Two blades, one in each side of a knife handle, turn on this single pin. Measured from the handle's middle, each side holds:

- core, out to 10.9 mm, hole 3.6 mm
- inner plate, 11.0 to 12.2 mm, hole 3.5 mm
- blade tang, 2.1 mm thick, centred at 13.3 mm, hole 3.5 mm
- outer plate, 14.4 to 15.6 mm, hole 2.5 mm
- wooden cover, hole 2.6 mm, with a seat 4.4 mm across at 19.4 mm

The pin also holds covers and outer plates on for good, and its ends show. However hard it is fastened, the tangs must keep their 0.1 mm of side play. Each tang loads it sideways with up to 670 N, shared by the plates on either side of it. It works in rain and sap with a drop of oil now and then. We build 2,000 knives a year.

Fastening the stack tightly while the tangs stay free calls for a stepped pin. The middle is 3.45 mm in diameter and 28.8 mm long, and its shoulders meet the inner faces of the outer plates. Riveting then clamps cover and plate against the shoulder, and the slot beside each tang keeps its width.

The ends are turned to 2.46 mm, a slip fit in the outer plates. That step is the weakest section. With 335 N acting 0.6 mm out, at mid plate, bending is 335 × 0.6 / 1.46 = 138 MPa. Annealed 430 stainless yields near 280 MPa, resists sap and is soft enough to head cold.

The pin is cut from rivet wire, its ends turned down and its middle ground centreless for the running fit. After assembly each end is spun into a low dome, 4.2 mm across and 1 mm high, which spreads the clamp on the wood.

The model, in CadQuery:

```python
"""Pivot pin."""

import math

import cadquery as cq

BLOCK_W, LINER_T, SLOT_W = 21.8, 1.2, 2.2
GLUE = 0.1  # between block and inner liners; it takes up the error of planing
SCALE_T = 4.2
PIVOT_HEAD = 4.2
HEAD_H = 1
HEAD_SUNK = 0.4
PIVOT_D = 3.45
PIN_D = 2.46
INNER_Y = BLOCK_W / 2 + GLUE + LINER_T / 2
BLADE_Y = INNER_Y + LINER_T / 2 + SLOT_W / 2
OUTER_Y = 2 * BLADE_Y - INNER_Y
SCALE_Y = OUTER_Y + LINER_T / 2
SHOULDER_Y, HEAD_Y = OUTER_Y - LINER_T / 2, SCALE_Y + SCALE_T - HEAD_SUNK
shank = [(PIVOT_D / 2, 0), (PIVOT_D / 2, SHOULDER_Y), (PIN_D / 2, SHOULDER_Y), (PIN_D / 2, HEAD_Y)]
head_d = PIVOT_HEAD

crown, rim = (0, shank[-1][1] + HEAD_H), (head_d / 2, shank[-1][1])
dome_r = (rim[0] ** 2 + HEAD_H**2) / (2 * HEAD_H)
half = math.asin(rim[0] / dome_r) / 2
dome_mid = (dome_r * math.sin(half), crown[1] - dome_r * (1 - math.cos(half)))

pin = (
    cq.Workplane("XZ")
    .polyline([(0, 0), *shank, rim])
    .threePointArc(dome_mid, crown)
    .close()
    .revolve(360, (0, 0), (0, 1))
    .mirror("XY", union=True)
)

result = pin
```
